This is the top plate of a plough's steering yoke, a box beam that turns 16° each way on an upright sleeve of 310 mm diameter. With the sleeve's axis as datum, the beam's two cross webs are centred 165 mm ahead and behind. Tow arms stand against its ends, 1020 mm to each side. From each arm a slanting web, 13 mm thick, runs back from 600 mm ahead and 1020 aside to 175 ahead and 730 aside, and must be covered. A camera cage stands from 700 mm ahead, up to 600 mm off the centre line. Beside the sleeve the plate takes 81 kN m of bending in its own plane. Two a year, in sea water.

The plate closes the beam and boxes both tow arms into it, so it is one piece with two forward wings instead of a bar with added gussets.

The middle is 380 mm deep, which leaves 15 mm beyond each cross web for a fillet weld. At the ends it reaches 615 mm ahead of the axis, and its slanting edges run 15 mm outside the webs they cover. Filled straight across, a point 615 ahead and 600 aside would swing to 756 ahead and 407 aside at 16°, into the cage.

The two inner corners carry the tow arms' pull round a bend, so they get 120 mm radii.

At 25.4 mm thick, 81 kN m gives 81 × 10⁶ / (25.4 × 380² / 6) = 132 MPa, which suits S355. Plasma cuts the outline and the 310.2 mm sleeve hole together.

The model, in build123d:

```python
"""Yoke deck. x is ahead, y to port and z up.

The sizes below are in the plough's frame, where the sleeve's axis is at x = KING_X, y = 0.
The solid's own origin is its aft starboard corner at half thickness, 190 behind that axis and 1020 to starboard.
"""

import math
from build123d import *

def along(a, b, distance, aside=0):
    """The point that lies a distance from a toward b, and so far to the left of that line."""
    length = math.dist(a[:2], b[:2])
    u, v = (b[0] - a[0]) / length, (b[1] - a[1]) / length
    return a[0] + u * distance - v * aside, a[1] + v * distance + u * aside


def polar(centre, radius, angle):
    return centre[0] + radius * math.cos(math.radians(angle)), centre[1] + radius * math.sin(math.radians(angle))


def bearing(a, b):
    return math.degrees(math.atan2(b[1] - a[1], b[0] - a[0]))


def on_line(a, b, x):
    return x, a[1] + (b[1] - a[1]) * (x - a[0]) / (b[0] - a[0])


def tangent(a, b):
    """Both ends of the straight edge from one corner of an outline to the next."""
    ra, rb = (*a, 0)[2], (*b, 0)[2]
    normal = bearing(a, b) + math.degrees(math.asin((ra - rb) / math.dist(a[:2], b[:2]))) - 90
    return polar(a, ra, normal), polar(b, rb, normal)


T13 = 12.7
T25 = 25.4
NOTCH_RADIUS = 60
LAND = 15
WELD_GAP = 0.1  # a plate is drawn and cut closed round its boss or tube; the fitter dresses the hole to a root gap of 1
KING_X = 2725
KING_SLEEVE_D = 310
YOKE_WIDTH = 380
YOKE_HALF = 1020
YOKE_AFT, YOKE_FORE = KING_X - YOKE_WIDTH / 2, KING_X + YOKE_WIDTH / 2
HAUNCH_ROOT = (YOKE_FORE - LAND, 730)
HAUNCH_TIP = (3325, YOKE_HALF)
HAUNCH_EDGE = [along(HAUNCH_ROOT, HAUNCH_TIP, reach, -T13 - LAND) for reach in (0, 100)]
YOKE_END = [on_line(*HAUNCH_EDGE, YOKE_FORE), on_line(*HAUNCH_EDGE, HAUNCH_TIP[0] + LAND), (HAUNCH_TIP[0] + LAND, YOKE_HALF), (YOKE_AFT, YOKE_HALF)]
YOKE_DECK = [*[(x, -y) for x, y in YOKE_END[::-1]], *YOKE_END]


def local(point, corners):
    return point[0] - corners[0][0], point[1] - corners[0][1]


def outline(corners, holes=()):
    """The face of a plate, with round holes (u, v, diameter)."""
    edges = [[local(p, corners) for p in tangent(a, b)] for a, b in zip(corners, [*corners[1:], corners[0]])]
    with BuildSketch() as sketch:
        with BuildLine():
            for (start, end), (onward, _) in zip(edges, [*edges[1:], edges[0]]):
                Line(start, end)
                if math.dist(end, onward) > 0.001:
                    TangentArc(end, onward, tangent=polar((0, 0), 1, bearing(start, end)))
        make_face()
        for hole in holes:
            with Locations(local(hole, corners)):
                Circle(hole[2] / 2, mode=Mode.SUBTRACT)
    return sketch.sketch


def corner_edges(part, corners, points):
    """The edges through a plate at those corners of its outline."""
    return [part.edges().filter_by(Axis.Z).sort_by_distance(local(point, corners))[0] for point in points]


with BuildPart() as part:
    extrude(outline(YOKE_DECK, [(KING_X, 0, KING_SLEEVE_D + 2 * WELD_GAP)]), T25 / 2, both=True)
    fillet(corner_edges(part, YOKE_DECK, YOKE_DECK[3:5]), 2 * NOTCH_RADIUS)

result = part.part
```
